The dial of our scale needs a drum with a mirror-bright wall. Datum: the top of the foot mat, on the dial axis. The mat has a 178 mm hole, whose edge must be covered. The drum is screwed from below through 1.2 mm sheet that lies 9 mm down, with 2.9 × 9.5 tapping screws on a 65 mm radius at 90°, 215° and 325°. Inside lies a face 185.2 mm across, with its top 3.5 mm up, a 31.4 mm hole in its middle and a 7.8 mm notch in its edge at 225°. The needle turns 10 mm up, and a 21 mm hub cap dips to 5.5 mm; the drum can rise by 1 mm and tilt. A clear cover rests its 194 mm rim on the drum, 28.5 mm up. Its 184 mm wall reaches down inside the drum to 4 mm, and two ribs on it at 225°, 8.3 mm apart at their lower ends, reach down to 4.5 mm and must be held from turning. The bezel, 202 mm inside, snaps under the drum's edge at 26.5 mm with a bead 200.4 mm across. Keep it light. Splashes; 50,000 a year.

Chrome-plated ABS gives the mirror at low mass. Floor and wall are 2 mm thick, so the surface does not sink. A solid key would thicken the mirror wall to 3 mm over a width of 7.6 mm, and a sink could show there. So the key is two 1 mm ribs, half as thick as the wall and 7.6 mm over their outsides. The wall starts at 95 mm radius, which laps the mat's edge by 6 mm, and leans out by 3°. That frees it from the mould and turns the mirror slightly down, towards the mat.

At the top a 2 mm lip of 100.7 mm radius carries the cover, and the bezel's bead catches 0.5 mm under it. The mould parts below this lip. The gate sits there on a small flat, so its scar stays clear of the bezel, which hides it.

The bosses are 6.4 mm thick and reach 9 mm down to the sheet, cored 2.5 mm for the screws. A collar rings the hub cap with 2 mm of air and stands 6.5 mm up, which keeps 3.5 mm under the needle for lift and tilt. A 7.6 mm key on the wall fits the face's notch and stands 6 mm up, between the cover's two ribs.

The part in FreeCAD (millimetres):

```python
"""Housing. A drum whose mirror wall shows the mat. Its collar stands up through the face."""

import math
import FreeCAD as App
import Part
from FreeCAD import Vector

MAT_T = 2
WELL_DEPTH = 7
WALL = 2
DRAFT = 1
DRUM_R, DRUM_DRAFT = 95, 3
COLLAR_R, COLLAR_BORE_R, COLLAR_H = 15.5, 12.5, 3
BEZEL_R = 103
LIP_R = BEZEL_R - WALL - 0.3
LIP_Z = 26.5
GATE_Y = LIP_R - 0.6  # a flat on the lip keeps the gate's scar clear of the bezel
FACE_T = 1.5
FACE_TOP = WALL + FACE_T
KEY_ANGLE, KEY_R, KEY_W = 225, 92.2, 7.6  # keys face and cover to the housing
KEY_RIB = 1  # the key is two thin ribs, so that the mirror wall doesn't sink
BOSS_D = 6.4
BOSS_HOLE = 2.5
SCREWS = [(65 * math.cos(math.radians(a)), 65 * math.sin(math.radians(a)))
          for a in (90, 215, 325)]  # uneven, to fit one way only


def rounded(corners):
    """A face from an outline."""
    points = [Vector(c[0], 0, c[1]) for c in corners]
    edges, ends = [], []
    for i, c in enumerate(corners):
        p = points[i]
        start = end = p
        if len(c) == 3:
            r = c[2]
            u = (points[i - 1] - p).normalize()
            v = (points[(i + 1) % len(points)] - p).normalize()
            half = u.getAngle(v) / 2
            start, end = p + u * (r / math.tan(half)), p + v * (r / math.tan(half))
            middle = p + (u + v).normalize() * (r / math.sin(half) - r)
            edges.append(Part.Arc(start, middle, end).toShape())
        ends.append((start, end))
    for i in range(len(ends)):
        edges.append(Part.LineSegment(ends[i - 1][1], ends[i][0]).toShape())
    return Part.Face(Part.Wire(Part.sortEdges(edges)[0]))


def turned(corners):
    """A body of revolution about z from its outline (r, z)."""
    return rounded(corners).revolve(Vector(0, 0, 0), Vector(0, 0, 1), 360)


def rib(x, y, length, width, height):
    """A drafted rib on the floor, centred on (x, y)."""
    wires = []
    for z, inset in ((0, 0), (height, height * math.tan(math.radians(DRAFT)))):
        dx, dy = length / 2 - inset, width / 2 - inset
        wires.append(Part.makePolygon([Vector(x + sx * dx, y + sy * dy, WALL + z)
                                       for sx, sy in ((-1, -1), (1, -1), (1, 1), (-1, 1), (-1, -1))]))
    return Part.makeLoft(wires, True, True)


flare, collar, boss = LIP_Z * math.tan(math.radians(DRUM_DRAFT)), FACE_TOP + COLLAR_H, MAT_T + WELL_DEPTH

housing = turned([(COLLAR_BORE_R, 0), (DRUM_R, 0, 2), (DRUM_R + flare, LIP_Z, 0.5), (LIP_R, LIP_Z), (LIP_R - 0.1, LIP_Z + WALL, 1.4),
                  (DRUM_R + flare - WALL, LIP_Z + WALL, 0.5), (DRUM_R - WALL, WALL, 0.4),
                  (COLLAR_R, WALL, 0.2), (COLLAR_R - 0.1, collar, 1.6), (COLLAR_BORE_R + 0.2, collar, 1)])

gate = Part.makeBox(2 * BEZEL_R, WALL, 2 * BEZEL_R, Vector(-BEZEL_R, GATE_Y, -BEZEL_R))

key = [rib(KEY_R + WALL / 2, s * (KEY_W - KEY_RIB) / 2, WALL, KEY_RIB, 2 * WALL)
       .rotated(Vector(0, 0, 0), Vector(0, 0, 1), KEY_ANGLE) for s in (1, -1)]

bosses = [Part.makeCone(BOSS_D / 2, BOSS_D / 2 - boss * math.tan(math.radians(DRAFT)), boss,
                        Vector(x, y, 0), Vector(0, 0, -1)) for x, y in SCREWS]

hole_depth = boss + 0.5
holes = [Part.makeCone(BOSS_HOLE / 2, BOSS_HOLE / 2 - hole_depth * math.tan(math.radians(0.6)), hole_depth,
                       Vector(x, y, -boss)) for x, y in SCREWS]

result = housing.cut(gate).multiFuse(key + bosses).removeSplitter().cut(holes)
Part.show(result)
```
